Inside a robot's wheel, this part holds the motor's stator and a brake on a fixed axle. Datum: wheel middle, z along the axle, inboard positive, mm.

- Axle: seat 24.05 across, z −9 to 5; beyond it a 26 collar.
- Stator: bore 70, z ±16; key 3 × 3 × 10 centred at z = −2. Windings begin at radius 37.5 beyond its inboard face.
- Brake: 63 across, bore 37, back at z = 7.8, body reaching outboard; four M3 threads on a 44 circle at 45°.
- Sensor board at z = 21.5: M3 at radius 32, ±50°. Its plug and all leads lie at 0°; the leads leave the axle there by a hole 8 across at z = 10.
- A turning boss, 49 across, reaches in to z = 13.
- Torque: 16 N·m from the motor, 8 from the brake.
- Motor heat must reach the axle. 600 a year.

Brake and bearing boss both have to fit inside the stator's bore, so the carrier is a thin cup with a web between them. I turn it from 6061, which also leads the heat inward. Axle bore and stator seat are cut in one chucking, to keep the motor's air gap even.

The 24 bore is pressed on the axle with 0.05 of interference. At an estimated 46 MPa it holds 0.12 × 46 × π × 24 × 13 × 12 = 65 N·m, well above the motor's 16.

The stator slides over a 69.96 seat up to a 74 shoulder. The brake sits in a 64 room round a 36.92 pilot, held by countersunk screws through a 4.2 web. The press on the axle swells the pilot by 2 × 46 × 24² × 36.92 / (69000 × (36.92² − 24²)) = 0.036, which leaves the brake 0.044 of play; a 36.96 pilot would leave it only 0.004. The web ends at z = 12, 1 mm short of the turning boss. A 12 mm notch lets the leads through.

The weak spot is the stator's keyseat: only 1.2 mm of wall remains under it, so the stator is glued as well.

CAD program (OpenSCAD, mm):

```openscad
// Stator carrier.

$fn = 192;
eps = 0.01;

// M3 screws
THREAD = 3;
PITCH = 0.5;
CORE = 2.5;
CLEAR = 3.4;
SUNK_HEAD = 2.24;  // ISO 10642 head, in thread diameters
SLIP = 0.04;  // play of a pilot, off the shaft
LEAD = 0.5;  // lead-in chamfer

function polar(r, angle) = [r * cos(angle), r * sin(angle)];
function ring_of(r, count, start = 0) = [for (k = [0 : count - 1]) polar(r, start + 360 * k / count)];
function reversed(points) = [for (i = [len(points) - 1 : -1 : 0]) points[i]];

RIM_W = 46;
SPIGOT_L = 3;
STATOR_BORE = 70;
STACK = 32;
BRAKE_BORE = 37;
PILOT_SWELL = 0.04;  // the brake's pilot is turned smaller by this, as the press on the axle swells it
BRAKE_L = 23;
ARMATURE_T = 3.5;
BRAKE_GAP = 0.3;
BRAKE_ROOM = 64;
BRAKE_SCREWS = ring_of(22, 4, 45);
LEAF = [42, 58, 0.5];
SHIM = [3.05, 6, 0.5];  // DIN 988, under the leaf spring that carries the brake's armature: picked from 0.1 to 0.9 for a gap of 0.3 +- 0.05, and made up as the brake wears
SHIM_Z = SPIGOT_L - RIM_W / 2;
ARMATURE_Z = SHIM_Z + SHIM[2] + LEAF[2];
BRAKE_BACK = ARMATURE_Z + ARMATURE_T + BRAKE_GAP + BRAKE_L;
STATOR_KEY = [3, 10];
STATOR_KEY_SHAFT = 1.8;
STATOR_KEY_Z = -2;
AXLE_SEAT = 24;
AXLE_COLLAR = 26;
SPIDER_Z = [-9, 5, 21.5];
SPIDER_WEB = 12;
SPIDER_RIM = 74;
SPIDER_ROOM = 56;
SPIDER_NOTCH = 12;
HALL_SCREWS = [for (a = [-50, 50]) polar(32, a)];
HALL_THREAD = 6;

// Half section of a diameter from z0 to z1, with a lead-in at z1.
function step(d, z0, z1, lead = LEAD) =
    [[d / 2, z0], [d / 2, z1 - sign(z1 - z0) * lead], [d / 2 - lead, z1]];

// Half section of a bore's chamfered mouth at z; the bore runs on in the direction way.
function mouth(d, z, way, lead = LEAD) =
    [[d / 2 + lead, z], [d / 2, z + way * lead]];

SPIDER_OUTSIDE = concat(
    reversed(step(STATOR_BORE - SLIP, STACK / 2, SPIDER_Z[0])),
    step(SPIDER_RIM, STACK / 2, SPIDER_Z[2], 0.3)
);
SPIDER_INSIDE = concat(
    mouth(SPIDER_ROOM, SPIDER_Z[2], -1, 0.3),
    [
        [SPIDER_ROOM / 2, SPIDER_WEB],
        [AXLE_COLLAR / 2 + 0.5, SPIDER_WEB],
        [AXLE_COLLAR / 2 + 0.5, SPIDER_Z[1]]
    ],
    mouth(AXLE_SEAT, SPIDER_Z[1], -1),
    reversed(mouth(AXLE_SEAT, SPIDER_Z[0], 1))
);

// Plain holes, down from z.
module holes(z, points, d, depth) {
    for (p = points)
        translate([p[0], p[1], z - depth])
            cylinder(d = d, h = depth + eps);
}

module countersinks(z, points, d, mouth_d) {
    depth = (mouth_d - d) / 2;
    for (p = points)
        translate([p[0], p[1], z - depth])
            cylinder(r1 = d / 2, r2 = mouth_d / 2 + eps, h = depth + eps);
}

module sunk_holes(z, points, depth) {
    holes(z, points, CLEAR, depth + eps);
    countersinks(z, points, CLEAR, SUNK_HEAD * THREAD + 0.2);
}

function drilled_depth(depth) = depth + 3 * PITCH;

module blind_threads(z, points, depth) {
    holes(z, points, THREAD, depth);
    holes(z, points, CORE, drilled_depth(depth));
}

// A closed keyseat on the +x side of a shaft along z.
module keyseat(r, z, key, depth) {
    translate([r - depth, 0, z])
        rotate([90, 0, 90])
            linear_extrude(depth + 1)
                hull()
                    for (side = [-1, 1])
                        translate([0, side * (key[1] - key[0]) / 2])
                            circle(d = key[0]);
}

difference() {
    rotate_extrude()
        polygon(concat(SPIDER_OUTSIDE, SPIDER_INSIDE));

    // room for the brake, round its pilot
    translate([0, 0, SPIDER_Z[0] - eps])
        linear_extrude(BRAKE_BACK - SPIDER_Z[0] + eps)
            difference() {
                circle(d = BRAKE_ROOM);
                circle(d = BRAKE_BORE - SLIP - PILOT_SWELL);
            }

    // notch for the leads
    translate([0, -SPIDER_NOTCH / 2, SPIDER_Z[1] + 1])
        cube([SPIDER_RIM, SPIDER_NOTCH, STACK]);

    sunk_holes(SPIDER_WEB, BRAKE_SCREWS, SPIDER_WEB - BRAKE_BACK);
    blind_threads(SPIDER_Z[2], HALL_SCREWS, HALL_THREAD);
    keyseat(STATOR_BORE / 2, STATOR_KEY_Z, STATOR_KEY, STATOR_KEY_SHAFT);
}
```
